This is the fixed foot of a six-axis arm; 200 a year. Datum: the upright axis at the sole, z up.

- Below: a plate with M16 threads on a 260 mm square and 12 mm pins at x ±100, y 140; the one at x +100 is a diamond pin.
- Above: a reducer's fixed carrier, 150 mm across, at z 147, with eight M10 threads on 118 mm. Its case turns round it, 176 mm across from z 155 and 222 mm from z 162, with screw heads under it down to z 152. The turret begins at z 182.
- Middle: a 50 mm cable tube from below. Its leads loop under the carrier, up to 141 mm out, over a 4 mm cover that must not pass the sole.
- Back: a 184 × 120 mm connector panel at y −198, centred at z 74.
- A 32 mm buffer on the turret circles at radius 184, z 151 to 175, on a 25 mm pin that reaches down to z 144. It must be stopped just past 170° either way, at up to 32 kN.
- With the turret at zero, a notch in its rim, 140 mm out at the back, lines up with one in the base. An M6 screw under the carrier earths the base.

Tilting moment in a crash: 6 kN·m.

A hollow box with a deck inside suits sand casting, and 200 a year pay for the pattern. Iron is stiff, and weight does no harm in a part that the arm's joints never lift. One core forms the room, with the sole up in the mould.

The deck is 19 mm thick, from z 128 to 147, and takes the reducer on top and the cable tube below. Round it a cup clears the turning case. The walls are about 10 mm at their thinnest, and the room widens near the sole for the cable loop. The cover's ears lie in pockets 8 mm deep.

The foot is 314 mm square and 26 mm thick, 24 mm under the bolts. Tilting loads each bolt with only 6/0.26/2 = 11.5 kN.

At the back a rib 26 mm wide rises to z 166. Its root bends at about 80 MPa. The buffer meets it at 180° − asin((13 + 16)/184) = 171°.

The part in build123d (millimetres):

```python
"""Base."""

import functools
import math
from collections import namedtuple
from build123d import *

def top(z, x=0, y=0):
    return Plane((x, y, z), (1, 0, 0), (0, 0, 1))


def under(z, x=0, y=0):
    return Plane((x, y, z), (1, 0, 0), (0, 0, -1))


def back(y, x=0, z=0):
    return Plane((x, y, z), (1, 0, 0), (0, -1, 0))


def ring(circle, count, first=0):
    turns = [math.radians(first + 360 * k / count) for k in range(count)]
    return [(circle / 2 * math.cos(a), circle / 2 * math.sin(a)) for a in turns]


def corners(u, v, u0=0, v0=0):
    return [(u0 + u, v0 - v), (u0 + u, v0 + v), (u0 - u, v0 + v), (u0 - u, v0 - v)]


def pad(width, height, r, u0=0, v0=0):
    """A rounded rectangle, as the circles (u, v, r) that its outline runs round."""
    return [(u, v, r) for u, v in corners(width / 2 - r, height / 2 - r, u0, v0)]


def disc(d, u=0, v=0):
    return [(u, v, d / 2)]


Facing = namedtuple("Facing", "plane shape stock")  # an open face at the plane
Pocket = namedtuple("Pocket", "plane shape stock")  # a floor at the plane, cleared inside shape
Bore = namedtuple("Bore", "plane d depth cored seat", defaults=(0, True))  # seat: H7, with a lead-in
Holes = namedtuple("Holes", "plane points d depth kind", defaults=("drill",))  # drill, blind, ream or flat
Taps = namedtuple("Taps", "plane points d depth through", defaults=(False,))
Slot = namedtuple("Slot", "plane start end width high")  # a floor at the plane, as wide as its cutter
PITCH = {3: 0.5, 4: 0.7, 5: 0.8, 6: 1, 8: 1.25, 10: 1.5, 12: 1.75, 14: 1, 16: 2, 20: 2.5}  # M14 is a fine thread
TAP_DRILL = {3: 2.5, 4: 3.3, 5: 4.2, 6: 5, 8: 6.8, 10: 8.5, 12: 10.2, 14: 13, 16: 14, 20: 17.5}
CLEAR = {3: 3.4, 4: 4.5, 5: 5.5, 6: 6.6, 8: 9, 10: 11, 12: 13.5, 16: 18, 20: 22}
CENTRE = [(0, 0)]
LEAD_IN = 0.8
STOCK = 3
DRAFT = 1.5
DOWEL, ZERO = 12, 4  # diameter of the foot's dowels; width of the notch by which the turret is zeroed
FOOT_BOLTS = corners(130, 130)
FOOT_PINS = [(-100, 140), (100, 140)]
J1_SEAT_Z = 147
J1_CARRIER_D = 150
J1_CARRIER_BOLTS = ring(118, 8, 22.5)
BASE_FOOT, BASE_FOOT_T, BASE_TOP, ZERO_BOSS_TOP, BASE_DECK_Z = 314, 24, 178, 172, 128
BASE_BODY = {-STOCK: pad(302, 302, 110), 90: pad(276, 276, 114), BASE_TOP: pad(256, 256, 125)}
J1_STOP_R, J1_STOP_W, J1_STOP_TOP = 184, 26, 166  # the buffer under the turret's front meets this rib 0.9 degrees past 170 either way
PANEL_Y = -198
PANEL_Z = 74
PANEL_W = 184
PANEL_H = 120
PANEL_WINDOW = (156, 90)
PANEL_SCREWS = [*corners(84, 53), (0, 53)]
TUBE_D = 50
TUBE_BOLTS = ring(66, 3, 90)
BASE_COVER_Z = 8
BASE_EAR_W = 20
BASE_EAR_ROOTS = ring(240, 4, 45)
BASE_COVER_SCREWS = ring(300, 4, 45)
BASE_CUTS = {
    "sole": Facing(under(0), pad(340, 400, 20, 0, 30), 2 * STOCK),
    "deck underside": Pocket(under(BASE_DECK_Z), disc(146), STOCK + 1),
    "cable tube seat": Bore(under(BASE_DECK_Z), TUBE_D, J1_SEAT_Z - BASE_DECK_Z + 1, 42),
    "carrier holes": Holes(under(BASE_DECK_Z), J1_CARRIER_BOLTS, CLEAR[10], J1_SEAT_Z - BASE_DECK_Z),
    "cable tube threads": Taps(under(BASE_DECK_Z), TUBE_BOLTS, 5, 12),
    "earth thread": Taps(under(BASE_DECK_Z), [(0, 58)], 6, 11),
    **{f"cover pocket {k}": Slot(under(BASE_COVER_Z), root, end, BASE_EAR_W, BASE_COVER_Z) for k, (root, end) in enumerate(zip(BASE_EAR_ROOTS, BASE_COVER_SCREWS), 1)},
    "cover threads": Taps(under(BASE_COVER_Z), BASE_COVER_SCREWS, 5, 10),
    "dowel holes": Holes(under(0), [(x, -y) for x, y in FOOT_PINS], DOWEL, 14, "ream"),
    "carrier seat": Bore(top(J1_SEAT_Z + 5), J1_CARRIER_D, 5),
    "bolt spot faces": Holes(top(BASE_FOOT_T + 3), FOOT_BOLTS, 32, 3, "flat"),
    "bolt holes": Holes(top(BASE_FOOT_T), FOOT_BOLTS, CLEAR[16], BASE_FOOT_T),
    "J1 zero notch": Slot(top(ZERO_BOSS_TOP - ZERO / 2), (0, -132), (0, -148), ZERO, ZERO),
    "panel face": Facing(back(PANEL_Y, 0, PANEL_Z), pad(200, 156, 5), 6),
    "panel threads": Taps(back(PANEL_Y, 0, PANEL_Z), PANEL_SCREWS, 5, 10),
}
CUT = Mode.SUBTRACT


def outline(circles, grow=0.0):
    """The face inside a taut band round circles (u, v, r), which are given anticlockwise."""
    circles = [(Vector(u, v), r + grow) for u, v, r in circles]
    if len(circles) == 1:
        return Face(Wire.make_circle(circles[0][1], Plane(circles[0][0])))
    turns = [math.atan2((b - a).Y, (b - a).X) - math.acos((ra - rb) / (b - a).length) for (a, ra), (b, rb) in zip(circles, circles[1:] + circles[:1])]
    rim = lambda k, turn: circles[k][0] + Vector(math.cos(turn), math.sin(turn)) * circles[k][1]
    edges = []
    for k, turn in enumerate(turns):
        sweep = (turn - turns[k - 1]) % math.tau
        edges += [Edge.make_three_point_arc(rim(k, turn - sweep), rim(k, turn - sweep / 2), rim(k, turn)), Edge.make_line(rim(k, turn), rim((k + 1) % len(circles), turn))]
    return Face(Wire(edges))


def slab(plane, circles, z0, z1, grow=0.0, mode=Mode.ADD):
    """An outline extruded between two heights over a plane."""
    extrude(plane.offset(z0) * outline(circles, grow), z1 - z0, dir=plane.z_dir, mode=mode)


def drafted(plane, circles, z0, z1, edge=0, grow=0.0, draft=DRAFT):
    """An outline that narrows by its draft from z0 to z1, with the far edge rounded."""
    solid = Solid.extrude_taper(plane.offset(z0) * outline(circles, grow), plane.z_dir * (z1 - z0), draft) if z1 > z0 else \
        drafted(plane, circles, -z0, -z1, 0, grow, draft).mirror(plane)
    far = solid.faces().sort_by(Axis(plane.origin, plane.z_dir * (z1 - z0)))[-1]
    return solid.fillet(edge, far.edges()) if edge else solid


def rods(plane, points, d, z0, z1, mode=Mode.ADD):
    add([Solid.make_cylinder(d / 2, z1 - z0, Plane(plane.from_local_coords((u, v, z0)), plane.x_dir, plane.z_dir)) for u, v in points], mode=mode)


def turned(profile, plane=Plane.XY, mode=Mode.ADD):
    """Revolves a closed profile of (radius, height) about the plane's normal. A third number rounds that corner."""
    with BuildSketch(Plane(plane.origin, plane.x_dir, -plane.y_dir)) as half:
        Polygon(*[p[:2] for p in profile], align=None)
        for r, z, radius in (p for p in profile if len(p) > 2):
            fillet(half.vertices().sort_by_distance((r, z))[0], radius)
    revolve(half.sketch, Axis(plane.origin, plane.z_dir), mode=mode)


def machined(*features):
    """Cuts facings, pockets, bores, slots, holes and threads."""
    for kinds in ((Facing, Pocket), (Bore, Slot), (Holes, Taps)):
        if tools := [tool for f in features if isinstance(f, kinds) for tool in removed_by(f)]:
            add(tools, mode=CUT)


def removed_by(f):
    if isinstance(f, (Facing, Pocket)):
        return [Solid.extrude(f.plane * outline(f.shape), f.plane.z_dir * (f.stock + 1))]
    if isinstance(f, Slot):
        return removed_by(Pocket(f.plane, [(*f.start, f.width / 2), (*f.end, f.width / 2)], f.high))
    if isinstance(f, Bore):
        r, lead = f.d / 2, LEAD_IN * f.seat
        return [revolved([(0, -f.depth), (r, -f.depth), *([(r, -lead)] if lead else []), (r + lead, 0), (0, 0)], f.plane)]
    steps = [(0, -f.depth), (f.d / 2, -f.depth), (f.d / 2, 0), (0, 0)]
    if isinstance(f, Taps) and not f.through:  # the tap drill goes two pitches further
        core, floor = TAP_DRILL[f.d] / 2, -f.depth - 2 * PITCH[f.d]
        steps[:1] = [(0, floor), (core, floor), (core, -f.depth)]
    return [revolved(steps, f.plane.shift_origin(f.plane.from_local_coords(uv))) for uv in f.points]


def revolved(profile, plane):
    return Solid.revolve(Face(Wire.make_polygon([plane.from_local_coords((r, 0, z)) for r, z in profile])), 360, Axis(plane.origin, plane.z_dir))


@functools.cache
def base_outside():
    with BuildPart() as p:
        loft([top(z) * outline(shape) for z, shape in BASE_BODY.items()])
        fillet(p.edges().group_by(Axis.Z)[-1], 4)
        add(drafted(Plane.XY, pad(BASE_FOOT, BASE_FOOT, 30), -STOCK, BASE_FOOT_T + 2, 5))
        fillet(p.edges(Select.NEW), 5)
        add(drafted(Plane.XY, pad(PANEL_W + 10, 120, 8, 0, PANEL_Y + 55), -STOCK, PANEL_Z + PANEL_H / 2 + 6, 5, draft=1.1))
        fillet(p.edges(Select.NEW), 5)
        add(drafted(Plane.XY, pad(62, 40, 7, 0, -124), PANEL_Z + PANEL_H / 2, ZERO_BOSS_TOP, 4))  # zero mark boss
        fillet(p.edges(Select.NEW), 5)
        add(drafted(Plane.XY, pad(J1_STOP_W + 1, 60, 4, 0, 21 - J1_STOP_R), PANEL_Z + PANEL_H / 2, J1_STOP_TOP, 2))  # stop rib
        fillet(p.edges(Select.NEW), 1.9)
    return p.part


@functools.cache
def base_room():
    deck = BASE_DECK_Z - STOCK
    with BuildPart() as p:
        loft([top(-STOCK) * outline(pad(250, 250, 96)), top(30) * outline(pad(262, 256, 96)), top(deck) * outline(pad(248, 248, 112))], ruled=True)
        fillet(p.edges().group_by(Axis.Z)[-1], 8)
        slab(back(0, 0, PANEL_Z), pad(*PANEL_WINDOW, 8), 60, -PANEL_Y + 8)
        rods(Plane.XY, CENTRE, 42, deck - 1, J1_SEAT_Z + 6)
        turned([(0, J1_SEAT_Z + 5), (82, J1_SEAT_Z + 5, 2), (88, J1_SEAT_Z - 5, 4), (116, J1_SEAT_Z - 5, 5), (118, BASE_TOP + 1), (0, BASE_TOP + 1)])
    return p.part


with BuildPart() as p:
    add(base_outside())
    add(base_room(), mode=CUT)
    machined(*BASE_CUTS.values())

result = p.part
```
